This piece closes the gear case in a robot's left wheel arm and carries the outer end of the wheel axle. Take the motor's axis and mounting face as datum, x toward the axle. The case's rim lies 12.2 mm from that face and its gears end at 11.6. Three 2 mm steel gear pins, reaching to 14, stand at (10.1, 2.8), (24.2, 6.6) and (41.5, 3.3). The case has bosses for 2.2 mm screws at (12, -8.6), (8.4, 15), (47.6, -11.6) and (52.7, 14.9). The axle's 5 mm journal, at (58.8, 0), ends at 14.6 and runs in a sintered bush 5 × 8 × 3 at about 90 rpm; wheel and gear loads together can press there with 75 N. A housing wall stands 16.3 mm from the datum face. Grit and water get at the outside. Yearly need: 300,000.

The bush sets the material. It needs a stiff seat that holds a press fit, so I mould the cover in 30% glass-filled nylon. The plate is 1.6 mm thick and follows the case's outline.

Round the bush it thickens to a boss 11.4 mm across, from 11.8 to 15.9 mm. The seat is 7.96 mm, a 0.04 mm press. Its outer end is closed by 1.1 mm, which keeps grit out and still clears the housing. On the bush, 75 N over 5 × 2.4 mm is about 6 MPa.

Three pins and a moulded plate never agree exactly on pitch. Only the pin nearest the axle gets a round hole, 2.04 mm. The other two holes are drawn out by 0.2 mm each way toward it, so they still hold the pins sideways. All three have lead-ins, since the cover goes down over standing pins. If the holes ran right through the plate, the two long ones would leave a gap of 0.22 mm at each end of their pins, where fine grit and water could reach the gears. So each hole ends at 14.2 mm, 0.2 mm beyond its pin, inside a 5 mm boss that rises to 15.2 mm; that gives it a 1 mm roof, which stays 1.1 mm short of the housing. Four 2.4 mm holes take the screws.

CAD program (CadQuery, mm):

```python
"""Arm cover."""

import math
import cadquery as cq

SMALL_SCREW = 2.2
GRIP = 0.08                                   # press fits in plastic: interference
SHIFT = 0.3
FIRST, SECOND, THIRD = (0.5, 12, 30), (0.6, 12, 36), (0.8, 12, 32)
WHEEL_STAGES = [FIRST, SECOND, THIRD, THIRD]                                        # 53.3 : 1
CASE_WALL, CASE_RIM, CASE_DEPTH = 1.6, 12.2, 13.8                                   # heights in a gear case, from the motor's face
GEAR_HIGH = 11.6
GEAR_PIN = 2.0
PIN_ROOM, PIN_ROOF = 0.4, 1.0                 # how far a pin's hole runs on past the plate, and the roof that keeps grit and water out
ARM_R = 15.9
ARM_BOW = 15.3


def out_at(r, angle, about=(0, 0)):
    return about[0] + r * math.cos(math.radians(angle)), about[1] + r * math.sin(math.radians(angle))


def at_height(z, at=(0, 0)):
    return cq.Workplane("XY", origin=(at[0], at[1], z))


def wrap(plane, *circles):
    """A band drawn counter-clockwise round circles (x, y, r); it passes behind those with a negative radius."""
    normals = []
    for (x0, y0, r0), (x1, y1, r1) in zip(circles, circles[1:] + circles[:1]):
        dx, dy = x1 - x0, y1 - y0
        normals.append(math.degrees(math.atan2(dy, dx) - math.acos((r0 - r1) / math.hypot(dx, dy))))
    x, y, r = circles[-1]
    band = plane.moveTo(*out_at(r, normals[-1], (x, y)))
    for (x, y, r), start, end in zip(circles, normals[-1:] + normals[:-1], normals):
        sweep = (end - start) % 360 - (360 if r < 0 else 0)
        band = band.lineTo(*out_at(r, start, (x, y))).threePointArc(
            out_at(r, start + sweep / 2, (x, y)), out_at(r, end, (x, y)))
    return band.close()


def spacing(stage):
    """Pinions are shifted out and their wheels in; wheels of 36 or 56 teeth are unshifted."""
    module, driving, driven = stage
    return module * ((driving + driven) / 2 + shift_of(driving) + shift_of(driven))


def shift_of(teeth):
    return SHIFT if teeth == 12 else 0 if teeth in (36, 56) else -SHIFT


def train(stages, ways):
    """Centre of each shaft from the motor on; ways: the direction of each stage."""
    shafts = [(0, 0)]
    for stage, way in zip(stages, ways):
        shafts.append(out_at(spacing(stage), way, shafts[-1]))
    return shafts


ARM_DIP = math.degrees(math.asin((spacing(FIRST) + spacing(SECOND)) * math.sin(math.radians(ARM_BOW)) / (2 * spacing(THIRD))))
WHEEL_TRAIN = train(WHEEL_STAGES, (ARM_BOW, ARM_BOW, -ARM_DIP, -ARM_DIP))
ARM_LENGTH = WHEEL_TRAIN[-1][0]
ARM_SCREWS = [(12, -8.6), (8.4, 15)] + [out_at(k * 13.5, 90 - ARM_DIP, out_at(spacing(THIRD) / 2, -ARM_DIP, WHEEL_TRAIN[3])) for k in (-1, 1)]
BUSH_D, BUSH_LENGTH, BUSH_Z = 8, 3, GEAR_HIGH + 0.2   # sintered bush 5 x 8 x 3

# plate with its screw eyes
cover = wrap(
    at_height(CASE_RIM),
    (0, 0, ARM_R), (22, -13.4, -6), (*WHEEL_TRAIN[3], ARM_R),
    (ARM_LENGTH, 0, ARM_R), (*WHEEL_TRAIN[3], ARM_R), (*WHEEL_TRAIN[2], 13.9),
).extrude(CASE_WALL)
cover = cover.union(at_height(CASE_RIM).pushPoints(ARM_SCREWS).circle(5.4 / 2).extrude(CASE_WALL))
cover = cover.cut(at_height(CASE_RIM).pushPoints(ARM_SCREWS).circle((SMALL_SCREW + 0.2) / 2).extrude(CASE_WALL))

# roofed pin holes with lead-ins; all but the last are slotted towards the last
pins = WHEEL_TRAIN[1:4]
pin_low = CASE_RIM - 0.5
pin_d = GEAR_PIN + 0.04
cover = cover.union(
    at_height(pin_low).pushPoints(pins).circle(5 / 2).extrude(CASE_DEPTH + PIN_ROOM + PIN_ROOF - pin_low)
)
hole_low = CASE_RIM - 0.1
hole_length = CASE_DEPTH + PIN_ROOM - hole_low
x0, y0 = pins[-1]
for x, y in pins[:-1]:
    way = math.degrees(math.atan2(y - y0, x - x0))
    hole = at_height(hole_low, (x, y)).slot2D(pin_d + 0.4, pin_d, way).extrude(hole_length)
    lead_in = (
        at_height(pin_low, (x, y)).slot2D(pin_d + 1.0, pin_d + 0.6, way)
        .workplane(offset=hole_low - pin_low).slot2D(pin_d + 0.4, pin_d, way)
        .loft(ruled=True)
    )
    cover = cover.cut(hole).cut(lead_in)
hole = at_height(hole_low, pins[-1]).circle(pin_d / 2).extrude(hole_length)
lead_in = (
    at_height(pin_low, pins[-1]).circle(pin_d / 2 + 0.3)
    .workplane(offset=hole_low - pin_low).circle(pin_d / 2)
    .loft(ruled=True)
)
cover = cover.cut(hole).cut(lead_in)

# seat of the bush
bush = at_height(BUSH_Z, (ARM_LENGTH, 0))
cover = cover.union(bush.circle((BUSH_D + 3.4) / 2).extrude(BUSH_LENGTH + 1.1))
cover = cover.cut(at_height(BUSH_Z, (ARM_LENGTH, 0)).circle((BUSH_D - GRIP / 2) / 2).extrude(BUSH_LENGTH))

result = cover
```
